Two brass water fittings in a laminate wall can be touched, so they must be earthed to the bare aluminium base plate: within 0.1 ohm, contacts included, and for years. Design the link between fittings and base.

Zero is on the base plate's top, midway between the fittings, at the rear face of their first lock nuts. The fittings have M20 threads at 18 mm left and right, 39.5 mm up. Ten millimetres of thread project behind zero, and a second nut, 5 thick and 24 across flats, has to go on as well. The base has an M6 thread 20 mm behind zero; its bolt has a 12 mm washer.

A splash wall stands 35 mm to the left, and a connector's fixings begin 69 mm up. Drops of water are possible here. Laminate yields under lasting pressure, so it must not be part of the contact. We build 40 fixtures a year, with one link in each.

One angle can earth both fittings with a single bolt. It is copper, laser-cut from 2 mm sheet, bent once and tinned so that damp does not spoil the contacts.

The upright is clamped between the two nuts of each fitting, metal on metal. If it lay against the laminate, the contact would slacken as the laminate yields. With 2 mm of copper and the second nut, 3 mm of thread remain.

The holes are 20.6 mm, 0.3 mm clear round the thread. The strap extends 15 mm beyond their centres, so the nuts, 13.9 mm to a corner, bear fully. That makes it 66 wide and 54.5 high, 2 mm short of the splash wall.

The foot is 30 mm long with a 6.6 mm hole. The washer begins 10 mm from the bend, on flat metal.

Even if all of it had only the section left beside the fitting holes, 50 mm², 60 mm of copper would have 0.000017 x 60 / 50 = 0.00002 ohm. Only the contacts count.

The part in FreeCAD (millimetres):

```python
"""Earth strap. Earths the water couplings. It lies between two nuts, so that no laminate carries its contact force"""

import math

import FreeCAD as App
import Part
from FreeCAD import Vector

CLEAR = {4: 4.5, 5: 5.5, 6: 6.6, 8: 9, 10: 11}  # clearance holes
ROOM = 0.6  # added to the thread's diameter in the fitting holes, as the strap is bent
PORT_LEVEL = 39.5
BULKHEADS = [(59, PORT_LEVEL), (95, PORT_LEVEL)]
BULKHEAD_THREAD = 20
STRAP_T, STRAP_BEND, STRAP_RIM, STRAP_FOOT, STRAP_BOLT = 2, 2, 15, 30, 20
STRAP_PITCH = BULKHEADS[1][0] - BULKHEADS[0][0]
STRAP_W, STRAP_H = STRAP_PITCH + 2 * STRAP_RIM, PORT_LEVEL + STRAP_RIM


def point(y, z):
    return Vector(-STRAP_W / 2, y, z)


def bend(r):
    c = STRAP_T + STRAP_BEND  # both bends share this centre
    m = c - r * math.sqrt(0.5)
    return Part.Arc(point(c, c - r), point(m, m), point(c - r, c)).toShape()


start = STRAP_T + STRAP_BEND
foot = Part.makePolygon([point(start, 0), point(STRAP_FOOT, 0), point(STRAP_FOOT, STRAP_T), point(start, STRAP_T)])
wall = Part.makePolygon([point(STRAP_T, start), point(STRAP_T, STRAP_H), point(0, STRAP_H), point(0, start)])
side = Part.Wire(foot.Edges + [bend(STRAP_BEND)] + wall.Edges + [bend(STRAP_BEND + STRAP_T)])
strap = Part.Face(side).extrude(Vector(STRAP_W, 0, 0))

holes = [Part.makeCylinder(CLEAR[6] / 2, STRAP_T + 2, Vector(0, STRAP_BOLT, -1))]
for x in (-STRAP_PITCH / 2, STRAP_PITCH / 2):
    holes.append(Part.makeCylinder((BULKHEAD_THREAD + ROOM) / 2, STRAP_T + 2, Vector(x, -1, PORT_LEVEL), Vector(0, 1, 0)))

result = strap.cut(holes)
Part.show(result)
```
